- Takes the drive for a robot's wrist tilt from a forearm tube to a bevel gear; another shaft, 8 mm thick, turns inside it.
- Datum: the point where the gear axes cross; distances run backward.
- Gear: 11.7 to 22.5 mm, 12 mm bore with a flat 5.41 mm from the axis, pressed on. A 1 mm shim follows.
- Ball bearing 17 × 35 × 10 mm: 23.5 to 33.5 mm.
- Needle bearing without inner ring, 18 mm bore: 78.5 to 94.5 mm. It is pushed on from the rear.
- Behind that bearing, a 19 mm bore surrounds the shaft from 94.5 to 141 mm.
- Tube: a hexagon socket 16 mm across flats, from 144.5 to 163.5 mm, joined blind.
- The inner shaft needs an 8 × 12 × 12 mm needle bearing near the rear end.
- Peak 1.1 N m, 3,300 rpm, greased. 1,000 a year.

Needles run straight on this shaft, so it needs a hard surface: 42CrMo4, turned, with the raceway hardened and the seats ground.

From the front it steps up: 12.015 mm for the gear, 17.01 mm for the ball bearing, then a 20 mm collar. The bearing is held between collar and shim, so the gear's thrust goes into it. Behind the collar the shaft is 18 mm.

The rear 19 mm carry a hexagon, 15.97 mm across flats. Its full corners would measure 18.4 mm and stop the needle bearing, so they are left at the 18 mm of the shaft. A 30° cone leads it 18 mm into the tube.

An 8.6 mm bore clears the inner shaft, and a 12 mm counterbore at the rear holds its needles. The wall there is 2 mm under the hexagon's flats, and the cone thins it to 1.1 mm at the end face. Under the gear's flat it is 1.1 mm, thin but enough for 1.1 N m.

The part in FreeCAD (millimetres):

```python
"""A5 stub shaft."""

import math
import FreeCAD as App
import Part
from FreeCAD import Vector

FOREARM_LENGTH = 620
GEAR_PRESS = 0.015
K6 = 0.01  # how tight a bearing's ring sits
STUB_BEARING_BORE, STUB_BEARING_WIDTH = 17, 10  # BEARING 6003
SLIM_NEEDLES_OUTSIDE, SLIM_NEEDLES_WIDTH = 12, 12  # sealed drawn cup needle bearing HK0812-2RS 8x12x12
WAVE_NEEDLES_BORE = 18  # sealed drawn cup needle bearing HK1816-2RS 18x24x16
A5_TUBE_X = (-55, 326)
A5_HEX = (16, 18)
HEX_PLAY, HEX_LEAD, HEX_CONE = 0.03, 1.5, 30  # an end's cone is so long
A5_CROSS_X = -149.5
MITRE_FRONT = 11.7
MITRE_BACK = 22.5
GEAR_BORE, GEAR_FLAT = 12, 5.4  # the flat that drives a gear, from the shaft's axis
SHAFT_BORE = 8.6
SHIM_T = 1
GEAR_BEARING_AT = MITRE_BACK + SHIM_T
# wrist shafts count from their gear's apex
GEAR_SEAT = (GEAR_BORE + GEAR_PRESS, MITRE_FRONT, MITRE_BACK + 0.2)
GEAR_DRIVE = (GEAR_FLAT, MITRE_FRONT, MITRE_BACK + 0.1)
A5_STUB_END = A5_CROSS_X + FOREARM_LENGTH - A5_TUBE_X[1] + A5_HEX[1]
A5_STUB_COLLAR = (20, GEAR_BEARING_AT + STUB_BEARING_WIDTH, GEAR_BEARING_AT + STUB_BEARING_WIDTH + 4)

# the shaft's steps: diameter, from, to
A5_STUB_STEPS = [
    GEAR_SEAT,
    (STUB_BEARING_BORE + K6, GEAR_SEAT[2], A5_STUB_COLLAR[1]),
    A5_STUB_COLLAR,
    (WAVE_NEEDLES_BORE, A5_STUB_COLLAR[2], A5_STUB_END),
]
HEX_END = (A5_HEX[0] - HEX_PLAY, A5_STUB_END - A5_HEX[1] - 1, A5_STUB_END)  # across flats, from, to
COUNTERBORE = (SLIM_NEEDLES_OUTSIDE, A5_STUB_END - SLIM_NEEDLES_WIDTH, A5_STUB_END)  # diameter, from, to: the seat of a needle bearing


def spun(profile):
    """A solid of revolution from radii and heights."""
    points = [Vector(r, 0, z) for r, z in profile]
    face = Part.Face(Part.makePolygon(points + points[:1]))
    return face.revolve(Vector(0, 0, 0), Vector(0, 0, 1), 360)


def rod(d, start, end):
    return Part.makeCylinder(d / 2, end - start, Vector(0, 0, start))


def hexagon(flats, start, end):
    r = flats / 2 / math.cos(math.radians(30))
    points = [Vector(r * math.cos(math.radians(60 * k)), r * math.sin(math.radians(60 * k)), start) for k in range(6)]
    return Part.Face(Part.makePolygon(points + points[:1])).extrude(Vector(0, 0, end - start))


def hex_tip(flats, outside, end):
    """The cone that leads a hexagon into its socket, toward its end."""
    slope = math.tan(math.radians(HEX_CONE))
    r = flats / 2 - HEX_LEAD * slope
    return [(outside / 2, end - (outside / 2 - r) / slope), (r, end)]


def stepped(steps, chamfer=0.5):
    """The profile of a shaft from its steps (diameter, from, to), with a chamfer wherever a step stands free."""
    profile = []
    for k, (d, start, end) in enumerate(steps):
        before = steps[k - 1][0] if k else 0
        after = steps[k + 1][0] if k + 1 < len(steps) else 0
        first, last = (min(chamfer, (d - other) / (4 if d - other > 0.5 else 2)) if other < d else 0 for other in (before, after))
        profile += [(d / 2 - first, start), (d / 2, start + first), (d / 2, end - last), (d / 2 - last, end)]
    return [p for p, q in zip(profile, profile[1:] + [None]) if p != q]


REAMER_RUN = 0.6  # how much deeper than it is reamed a needle bearing's seat is drilled

# The outside of the shaft, from its low end; the hexagon's cone takes the place of the last chamfer
profile = stepped(A5_STUB_STEPS)[:-2] + hex_tip(HEX_END[0], A5_STUB_STEPS[-1][0], HEX_END[2])
piece = spun([(SHAFT_BORE / 2, profile[0][1]), *profile, (SHAFT_BORE / 2, profile[-1][1])])

d, start, end = COUNTERBORE
piece = piece.cut(rod(d, start, end))
piece = piece.cut(rod(d - 0.2, start - REAMER_RUN, end + REAMER_RUN))

flats, start, end = HEX_END
piece = piece.cut(rod(2 * flats, start, end).cut(hexagon(flats, start, end)))

flat, start, end = GEAR_DRIVE
piece = piece.cut(Part.makeBox(10 - flat, 20, end - start, Vector(flat, -10, start)))

result = piece.removeSplitter()
Part.show(result)
```
